An infrared reflex sensor counts the turning of a robot's 60 mm wheel, and this part gives it a pattern of light and dark. It goes on the flat inner face of the wheel's hub, which is painted matt black and runs from 21.9 to 33.2 mm diameter about the axle. The sensor looks at a radius of 13.75 mm from the axle, and its front stands 1.3 mm from the hub's face; it wants a gap of about 1 mm. One count may be at most 4 mm of travel. The robot works indoors, the wheel turns at 48 rpm, and nothing touches the pattern. Two go on each robot, twelve a year.

The wheel rolls 188.5 mm a turn, so 4 mm steps need at least 48 counts. I take 64, which wraps a six-bit counter exactly once a turn and gives 2.9 mm.

The hub is already black, so only the light half has to be added. A ring of white self-adhesive PET film with 32 windows does that without printing. It is 0.3 mm thick and leaves the sensor its 1 mm.

The ring runs from 22 to 33 mm diameter, just inside the hub's flat face. The windows are 3 mm long radially, centred on the sensor's radius, and 1.35 mm wide. That is half the pitch there, so light and dark last equally long. About 1.2 mm of film remains inside and outside the windows and holds the bars together while the ring is peeled and stuck down.

Laser cutting makes the fine windows straight from a drawing, with no die to pay for.

The part in FreeCAD (millimetres):

```python
"""Encoder disc. White film; the black hub shows through its windows."""

import math
import FreeCAD as App
import Part
from FreeCAD import Vector

DISC_D, DISC_BORE, DISC_T = 33, 22, 0.3
DISC_WINDOWS, DISC_TRACK_R, DISC_TRACK_W = 32, 13.75, 3  # 64 increments a turn

window_h = math.pi * DISC_TRACK_R / DISC_WINDOWS
window = Part.makeBox(
    DISC_TRACK_W, window_h, DISC_T,
    Vector(DISC_TRACK_R - DISC_TRACK_W / 2, -window_h / 2, 0),
)
windows = [
    window.rotated(Vector(0, 0, 0), Vector(0, 0, 1), i * 360 / DISC_WINDOWS)
    for i in range(DISC_WINDOWS)
]

disc = Part.makeCylinder(DISC_D / 2, DISC_T)
disc = disc.cut(Part.makeCylinder(DISC_BORE / 2, DISC_T))
disc = disc.cut(windows)

result = disc
Part.show(result)
```
